Datum: front face x = 0 on the contact's axis; +x to the back, z up. The cable leaves downwards on x = 11.
- Insulates and carries a 200 A, 1,000 V right-angle plug.
- Receptacle's shroud: outside 20.5, end at x = 10; bore 15.6 at x = −11.5, widening 0.5° a side. Eight ribs at 45°, 1.4 wide to radius 11.15, reach x = 4.
- Socket: 11.5 diameter (11.9 at its mouth), x −10 to 11.5, entering from the front.
- Mouth guard: enters the nose's bore after the socket, to x = −10.1, and is welded in by ultrasound all round, x −13 to −11.5. Its O-ring, 12.5 × 1.5, lies against the nose's end face and seals in the receptacle.
- Terminal: 13 diameter with a flat at x = 11.5, entering from below; 14 barrel from z = −37 down, to be crimped in place.
- Button: slides across the plug at x 4.4 to 9.4, z −15.9 to −10.9, stroke 2.5; thumb from the side. Its catch, x 4.4 to 7.1, rises to z −5.5 and lies in the shroud's groove, 18 across at x 4.1 to 7.3. Its heel, at the thumb's end, hangs to z −19.5. A barbed tongue in a window of the front wall keeps it in, and a spring, 3.2 across and 10.5 long, returns it.
- Nut: M19 × 1, stopping at z = −27; O-ring 17 × 1.5.
- Loads: 150 N pull, 5 Nm twist.
- Room: x up to 28.5.
- IP67, −40 to 125 °C, V-0; 100,000 a year.

One closed moulding leaves no seam to seal round the corner, so both copper pieces enter through round openings. Glass-filled PA6 V0 gives the stiffness and the fire rating.

The nose reaches 13 mm forward, covers the socket, and follows the shroud's draft with 0.1 mm a side. Behind it a ring pocket, 21 across and 10 deep, takes the shroud, and its floor is the stop. The notches are about 0.15 mm wider than the ribs a side, with flared mouths.

The button's slot crosses below the socket. The wall in front of it, about 4 mm thick, takes the latch's pull.

The threaded spigot ends at z = −36, just above the barrel, so the whole barrel is free for the crimping tool. An O-ring groove sits above the thread.

The body is 25 wide and 22 deep. Ten pockets core out the back to even the walls. The mould parts on the middle plane, with slides for front, back and leg.

The model, in build123d:

```python
"""Plug housing."""

from math import radians, tan
from build123d import *

DRAFT = 0.5
SLOPE = tan(radians(DRAFT))
PLAY = 0.1  # a side, at the narrow end of a moulded fit
EDGE, BLEND = 0.3, 0.6  # small chamfers and roundings
RING_CORD, RING_GROOVE = 1.5, 2.2  # both O-rings
SHROUD_D, SHROUD_BORE = 20.5, 15.6  # the bore guides the plug's nose
LATCH_D = 18
KEYS, KEY_W, KEY_R = 8, 1.5, 11.2  # they set the cable's direction
PLUG_X, PLUG_W, PLUG_L, SHOULDER, SHOULDER_D = 11.5, 25, 22, -27, 21.5
LEG_X = PLUG_L / 2
FRONT_R, BACK_R = 1, 4
WAIST_X, WAIST_ZS = 19.2, (0, -3.5, -20.5)
RIB_X, RIB_PITCH, RIB_R, RIB_H, RIB_ENDS = 8.1, 4.1, 0.9, 0.6, (0, 0, -20)
PANEL_W, PANEL_ZS, PANEL_DEPTH = 19, (-12, -20), 0.3
DISH_X, DISH_L, DISH_H, DISH_R, DISH_DEPTH = 7, 11.6, 16, 3, 1.2
POCKET_D, POCKET_L = 21, 10  # depth
NOSE_L, NOSE_TIP_D, NOSE_TIP_L = 13, 14.6, 2.5
CORING_RS, CORING_L = (8.1, 10.3), 19
CELLS, CELL_L, CELL_H, CELL_PITCH, CELL_Z, CELL_YS = 5, 10.5, 2.7, 4.1, -13.6, (3, 10.3)
DRAIN_Y, DRAIN_H = -7, 2.4
SPIGOT_D = 19
SPIGOT_L = 9
SPIGOT_COLLAR = 1.4
SPIGOT_RING_D = 17
BUTTON_X, BUTTON_Z, BUTTON_L, BUTTON_H, BUTTON_R = 6, -14.3, 7.4, 11, 1
BUTTON_FACE = -14
BUTTON_BACK = -11
STROKE = 2.5
SLIDER_XS = (4.4, 9.4)
SLIDER_H = 10.4
SLIDER_END = 8
CATCH_T = 2.7
CATCH_TOP = -5.5
TONGUE_L = 9.8
TONGUE_W = 2
BARB_L = 1.4
RAIL_L, ROOF_Y = 1.4, 3.5  # the slider goes in low, under the nose; two ramped rails lift it up to a roof
SPRING_D = 3.2
SPRING_L = 10.5
SPRING_SEAT = 0.8
SLEEVE_D = 11.5
HEAD_D, FLAT_X, FLAT_END = 13, 11.5, -24
SPIGOT_END = SHOULDER - SPIGOT_L
THREAD_TOP = SHOULDER - SPIGOT_COLLAR - RING_GROOVE
SLIDER_X, SLIDER_T = sum(SLIDER_XS) / 2, SLIDER_XS[1] - SLIDER_XS[0]
SLIDER_TOP, HEEL_Z = BUTTON_Z + SLIDER_H / 2, BUTTON_Z - SLIDER_H / 2
LIFT = CATCH_TOP - SLIDER_TOP
SLIDER_BOTTOM = HEEL_Z + LIFT
BARB_Y = BUTTON_BACK + TONGUE_L - BARB_L
SLOT_END = SLIDER_END + STROKE
SPRING_Y, SPRING_Z = SLOT_END + SPRING_SEAT, SLIDER_BOTTOM + SLIDER_T / 2
LOW = (Align.MIN, Align.MIN)


def outline(*points, plane=Plane.XZ):
    """A face with these corners."""
    with BuildSketch(plane) as sketch:
        with BuildLine():
            Polyline(*points, close=True)
        make_face()
    return sketch.sketch


def block(xs, ys, zs):
    """A box between these limits."""
    low, high = zip(*map(sorted, (xs, ys, zs)))
    return Solid.make_box(*(Vector(high) - Vector(low)), Plane(low))


def across(y):
    """The XZ plane at y; its normal points to the button's side."""
    return Plane.XZ.offset(-y)


def guide(x):
    """The radius of the plug's nose at x; it follows the draft of the shroud's bore."""
    return SHROUD_BORE / 2 + SLOPE * (PLUG_X + x) - PLAY


def plug_body():
    """The plug housing's outside."""
    half, (top, upper, foot) = PLUG_W / 2, WAIST_ZS
    with BuildPart() as heel:
        extrude(outline((LEG_X, foot + LEG_X), (PLUG_L, foot), (PLUG_L, SHOULDER), (LEG_X, SHOULDER)), half, both=True)
        fillet(heel.edges().filter_by(lambda e: e.center().X > WAIST_X and e.center().Z > SHOULDER), FRONT_R)
    with BuildPart() as part:
        with BuildSketch(Plane.YZ):
            Circle(half)
            Rectangle(PLUG_W, -SHOULDER, align=(Align.CENTER, Align.MAX))
        extrude(amount=PLUG_L)
        for end, radius in ((0, FRONT_R), (-1, BACK_R)):
            fillet(part.faces().sort_by(Axis.X)[end].edges().sort_by(Axis.Z)[1:], radius)
        extrude(outline((PLUG_L, top), (WAIST_X, upper), (WAIST_X, SHOULDER), (PLUG_L, SHOULDER)), half, both=True, mode=Mode.SUBTRACT)
        add(heel.part)
        # Cone down to the nut, and the threaded spigot with its O-ring groove
        leg, section = Axis((LEG_X, 0, 0), (0, 0, 1)), Plane.XZ.shift_origin((LEG_X, 0, 0))
        revolve(outline((SHOULDER_D / 2, SHOULDER), (SHOULDER_D, SHOULDER + SHOULDER_D / 2), (SHOULDER_D, SHOULDER), plane=section),
                leg, mode=Mode.SUBTRACT)
        fillet(part.faces().filter_by(GeomType.CONE).edges().filter_by(lambda e: e.geom_type != GeomType.LINE and e.center().Z > SHOULDER + PLAY), BLEND)
        with BuildSketch(section):
            with Locations((0, SPIGOT_END)):
                Rectangle(SPIGOT_D / 2, SPIGOT_L, align=LOW)
            with Locations((SPIGOT_RING_D / 2, THREAD_TOP)):
                Rectangle(RING_CORD, RING_GROOVE, align=LOW, mode=Mode.SUBTRACT)
        revolve(axis=leg)
        # Grip ribs over the head
        crown = half + RIB_H - RIB_R
        for n, end in enumerate(RIB_ENDS):
            with BuildSketch(mode=Mode.PRIVATE) as rib:
                with Locations([(RIB_X + n * RIB_PITCH, y) for y in (-crown, crown)]):
                    Circle(RIB_R)
            revolve(rib.faces().sort_by(Axis.Y)[-1], Axis.X, 180)
            if end:
                extrude(rib.sketch, end)
        # Nose, which covers the whole socket
        revolve(outline((0, 0), (0, guide(0)), (NOSE_TIP_L - NOSE_L, guide(NOSE_TIP_L - NOSE_L)), (-NOSE_L, NOSE_TIP_D / 2), (-NOSE_L, 0)), Axis.X)
        # Sunk panel in the front face, and the thumb dish round the button
        add(block((0, PANEL_DEPTH), (-PANEL_W / 2, PANEL_W / 2), PANEL_ZS), mode=Mode.SUBTRACT)
        with BuildSketch(across(-half)):
            with Locations((DISH_X, BUTTON_Z)):
                RectangleRounded(DISH_L, DISH_H, DISH_R)
        extrude(amount=-DISH_DEPTH, taper=45, mode=Mode.SUBTRACT)
    return part.part


def socket_room():
    """What opens to the plug's front: ring pocket, key notches, sleeve bore, coring and the barb's window"""
    inner, outer = CORING_RS
    lean, bore = SLOPE * (CORING_L - POCKET_L), SLEEVE_D / 2 + PLAY
    with BuildPart() as room:
        revolve(outline((0, guide(0)), (POCKET_L, guide(POCKET_L)), (POCKET_L, POCKET_D / 2 - SLOPE * POCKET_L), (0, POCKET_D / 2)), Axis.X)
        revolve(outline((POCKET_L, inner), (CORING_L, inner + lean), (CORING_L, outer - lean), (POCKET_L, outer),
                        plane=Plane.XY.rotated((-15, 0, 0))), Axis.X, 210)
        revolve(outline((-NOSE_L, 0), (-NOSE_L, bore + SLOPE * (NOSE_L + FLAT_X)), (FLAT_X, bore), (FLAT_X, 0)), Axis.X)
        for gap, depth, taper in ((PLAY, SLIDER_XS[0], DRAFT), (PLAY + EDGE, BLEND, 30)):
            with BuildSketch(Plane.YZ):
                with PolarLocations(SHROUD_D / 2, KEYS):
                    Rectangle(2 * (KEY_R + gap) - SHROUD_D, KEY_W + 2 * gap)
            extrude(amount=depth, taper=taper)
        add(block((0, SLIDER_XS[0]), (BARB_Y, BARB_Y + BARB_L + STROKE + EDGE), (SLIDER_BOTTOM - EDGE, SLIDER_BOTTOM + TONGUE_W + EDGE)))
    return room.part


def button_room():
    """The button's slot, with its rails, roof and spring seat"""
    crest, rail = SLIDER_END - RAIL_L, SLIDER_BOTTOM - PLAY
    with BuildPart() as room:
        with BuildSketch(across(SLOT_END)):
            with Locations((SLIDER_X, BUTTON_Z)):
                Rectangle(SLIDER_T + 2 * PLAY, SLIDER_H + 2 * PLAY)
        extrude(amount=SLIDER_END - BUTTON_BACK, taper=-DRAFT)
        extrude(outline((crest, rail), (SLOT_END, rail), (SLOT_END, rail - SLIDER_T), (crest - SLIDER_T, rail - SLIDER_T), plane=Plane.YZ),
                LEG_X, dir=(1, 0, 0), mode=Mode.SUBTRACT)
        add(block((SLIDER_XS[0] + CATCH_T + 2 * PLAY, LEG_X), (ROOF_Y, SLOT_END), (SLIDER_BOTTOM + SLIDER_T + PLAY, 0)), mode=Mode.SUBTRACT)
        with BuildSketch(across(BUTTON_BACK + STROKE)):
            with Locations((BUTTON_X, BUTTON_Z)):
                RectangleRounded(BUTTON_L + 2 * EDGE, BUTTON_H + 2 * EDGE, BUTTON_R)
        extrude(amount=BUTTON_BACK + STROKE - BUTTON_FACE, taper=-DRAFT)
        # The spring passes between the rails, and rises in this groove to its seat
        with BuildSketch(across(SPRING_Y)):
            with Locations((SLIDER_X, SPRING_Z - LIFT / 2)):
                SlotCenterToCenter(LIFT, SPRING_D + 2 * PLAY, rotation=90)
        extrude(amount=SPRING_L, taper=-DRAFT)
    return room.part


def catch_room():
    """A window from the far side that guides the catch's end, and leaves the front wall whole to bear it"""
    with BuildPart() as room:
        with BuildSketch(across(ROOF_Y)):
            with Locations((SLIDER_XS[0] - PLAY, SLIDER_TOP - EDGE)):
                Rectangle(CATCH_T + 3 * PLAY, LIFT + EDGE + PLAY, align=LOW)
        extrude(amount=ROOF_Y - PLUG_W / 2, taper=-DRAFT)
        Cylinder(LATCH_D / 2, PLUG_L, rotation=(0, 90, 0), mode=Mode.SUBTRACT)
    return room.part


def drain_room():
    """Cores out the floor of the button's slot, and lets water out on the far side"""
    with BuildPart() as room:
        with BuildSketch(across(DRAIN_Y)):
            with Locations((SLIDER_X, HEEL_Z - DRAIN_H / 2)):
                Rectangle(SLIDER_T - 2 * EDGE, DRAIN_H)
        extrude(amount=DRAIN_Y - PLUG_W / 2, taper=-DRAFT)
    return room.part


def terminal_room():
    """The channel up the cable leg"""
    radius, flat, step = HEAD_D / 2 + PLAY, FLAT_X - PLAY, FLAT_END + EDGE
    with BuildPart() as room:
        with Locations((LEG_X, 0, 0)):
            Sphere(radius, arc_size1=0, align=(Align.CENTER, Align.CENTER, Align.MIN))
            Cone(radius - SLOPE * SPIGOT_END, radius, -SPIGOT_END, align=(Align.CENTER, Align.CENTER, Align.MAX))
        extrude(outline((0, radius), (flat, radius), (flat - SLOPE * (radius - step), step), (0, step)), HEAD_D, both=True, mode=Mode.SUBTRACT)
    return room.part


def back_cells():
    """Pockets that core out the plug's back"""
    with BuildPart() as room:
        with BuildSketch(Plane.YZ.offset(PLUG_L)):
            with Locations((0, CELL_Z)), GridLocations(sum(CELL_YS), CELL_PITCH, 2, CELLS):
                RectangleRounded(CELL_YS[1] - CELL_YS[0], CELL_H, BLEND)
        extrude(amount=-CELL_L, taper=DRAFT)
        with Locations((LEG_X, 0, CELL_Z)):
            Cylinder(WAIST_X - LEG_X, -SHOULDER, mode=Mode.SUBTRACT)
    return room.part


with BuildPart() as part:
    add(plug_body())
    for room in (socket_room(), button_room(), catch_room(), drain_room(), terminal_room(), back_cells()):
        add(room, mode=Mode.SUBTRACT)

result = part.part
```
